Close a small ABS gear case, 74 x 64 mm outside with 1.5 mm walls and 4 mm corners; 20,000 a year. Origin: its centre, on the rim plane. Depths go into the case. A house wall lies 4 mm outside the rim plane; keep 2 mm free.

- Steel pins, 2 mm, end level with the rim at (0.4, −11.1) and (−16.2, −0.4). Their gears' faces lie 1.7 and 7.3 deep.
- An output pivot at (0, 11) is 2.4 mm across, with its shoulder 3.5 deep and its tip 0.7 deep. It turns at 4 rpm.
- A motor at (19.8, −15.3), 24.4 mm across, has its face 5.7 deep and must not work out of its nest. A 33.8 mm wheel on the first pin passes over it.
- Posts at (28, 23) and (−28, −23), tops 2.6 deep, take 2.9 x 8 screws with heads 2.4 high.

The gears need about 0.2 mm of end play at this side.

The cover is also the second bearing plate, so I mould it in ABS with all its bosses in one tool. The plate is 1.5 mm thick, which leaves 2.5 mm to the wall. Screw heads standing on it would take nearly all of that, so they sit in wells 2.6 mm deep.

Each pin has a boss that stops 0.2 mm short of its gear. The holes are 2.1 mm at the bottom and widen toward the mouth, so the pins find their way in. They stay blind, and the pins cannot escape. The output pivot has a boss with a 2.5 mm bore.

Two 3 mm posts end 0.2 mm from the motor's face. They stand at right angles to the line between the motor and the first pin, and so clear the wheel by about 3.5 mm.

A lip 1.5 mm deep enters the case with 0.2 mm of play. The screw holes are 3.6 mm, so the pins place the cover.

CAD program (FreeCAD, mm):

```python
"""Drive cover. Bosses hold the pins' ends and the pivot and set the gears' end play; two posts keep the motor in its nest.

Drawn as seen from outside the case, with z toward the house wall. z = 0 is the outside of the case's floor;
the brief's origin lies at (0, 64, 19.5), and its depths run toward -z.
"""

import FreeCAD as App
import Part
from FreeCAD import Vector
from math import cos, radians, sin, tan


def polar(r, angle, about=(0, 0)):
    return about[0] + r * cos(radians(angle)), about[1] + r * sin(radians(angle))


MODULE = 1.5
END_GAP = 0.2
DRAFT = 1
FINE_DRAFT = 0.5
WHEEL_Z = 50
TOP_WAY = 90
TOP_AT = polar(MODULE * WHEEL_Z, TOP_WAY)
RUN_FIT = 0.2
KEY_FIT = 0.1
WALL = 1.5
RIB = 1.2
CASE_H = 19.5
FLOAT_D = 3.6  # screw holes wide enough for the pins to place the cover
MOTOR_L = 12.3
MOTOR_FACE = WALL + MOTOR_L
STOP_D = 3
STOP_R = 9.5
FINE = 0.6
PINION_Z = 11
GEAR_Z = 55
CENTRES, SECOND_WAY, FIRST_WAY, MOTOR_WAY = FINE * (PINION_Z + GEAR_Z) / 2, 215, -33, -12
SECOND_AT = polar(CENTRES, SECOND_WAY, TOP_AT)
FIRST_AT = polar(CENTRES, FIRST_WAY, SECOND_AT)
MOTOR_AT = polar(CENTRES, MOTOR_WAY, FIRST_AT)
PINS_AT, GEARS_FROM = [FIRST_AT, SECOND_AT], [9.3, 3.7]
PINION_L = 6.5
GEAR_T = 2
PIN_D = 2
PIN_L = 18
PIN_FOOT = 1.5
PIN_ROOM = 0.5
PIN_BOSS_D = 4.5
ARBOR_TO = 16
PIVOT_D = 2.4
PIVOT_BOSS_D = 5.6
CASE_AT = (0, 64)
CASE_SIZE = (74, 64)
CASE_CORNER = 4
LIP_H = 1.5
COVER_SCREWS, COVER_WELL_D, COVER_WELL_DEPTH = [(28, 87), (-28, 41)], 6.5, 2.6


def posts(places, d, root, tip):
    """Drafted bosses, d across at their root."""
    slim = d / 2 - abs(tip - root) * tan(radians(DRAFT))
    return [
        Part.makeCone(d / 2, slim, abs(tip - root), Vector(x, y, root), Vector(0, 0, tip - root))
        for x, y in places
    ]


def bores(places, d, tip, root, draft=FINE_DRAFT):
    """Holes as drafted core pins leave them, d across at the pin's tip."""
    wide = d / 2 + abs(tip - root) * tan(radians(draft))
    return [
        Part.makeCone(d / 2, wide, abs(tip - root), Vector(x, y, tip), Vector(0, 0, root - tip))
        for x, y in places
    ]


def slab(inset, z, height):
    """The case's outline, drawn in by inset."""
    length, width = CASE_SIZE[0] - 2 * inset, CASE_SIZE[1] - 2 * inset
    corner = Vector(CASE_AT[0] - length / 2, CASE_AT[1] - width / 2, z)
    box = Part.makeBox(length, width, height, corner)
    upright = [e for e in box.Edges if e.BoundBox.ZLength > height / 2]
    return box.makeFillet(CASE_CORNER - inset, upright)


lip = slab(WALL + RUN_FIT, CASE_H - LIP_H, LIP_H).cut(slab(WALL + RUN_FIT + RIB, CASE_H - LIP_H, LIP_H))
cover = slab(0, CASE_H, WALL).fuse(lip)

for place, start in zip(PINS_AT, GEARS_FROM):
    end = start + PINION_L + GEAR_T + END_GAP
    cover = cover.fuse(posts([place], PIN_BOSS_D, CASE_H, end))
    cover = cover.cut(bores([place], PIN_D + KEY_FIT, PIN_FOOT + PIN_L + PIN_ROOM, end))

stops = [polar(STOP_R, MOTOR_WAY + side * 90, MOTOR_AT) for side in (-1, 1)]
cover = cover.fuse(
    posts([TOP_AT], PIVOT_BOSS_D, CASE_H, ARBOR_TO + END_GAP)
    + posts(COVER_SCREWS, COVER_WELL_D + 2 * WALL, CASE_H, CASE_H - COVER_WELL_DEPTH)
    + posts(stops, STOP_D, CASE_H, MOTOR_FACE + END_GAP)
)
cover = cover.cut(bores([TOP_AT], PIVOT_D + KEY_FIT, CASE_H, ARBOR_TO + END_GAP))

# The wells sink the screws' heads below the cover's face.
top = CASE_H + WALL
cover = cover.cut(bores(COVER_SCREWS, COVER_WELL_D, top - COVER_WELL_DEPTH, top))
cover = cover.cut(bores(COVER_SCREWS, FLOAT_D, CASE_H - COVER_WELL_DEPTH, top - COVER_WELL_DEPTH))

result = cover.removeSplitter()
Part.show(result)
```
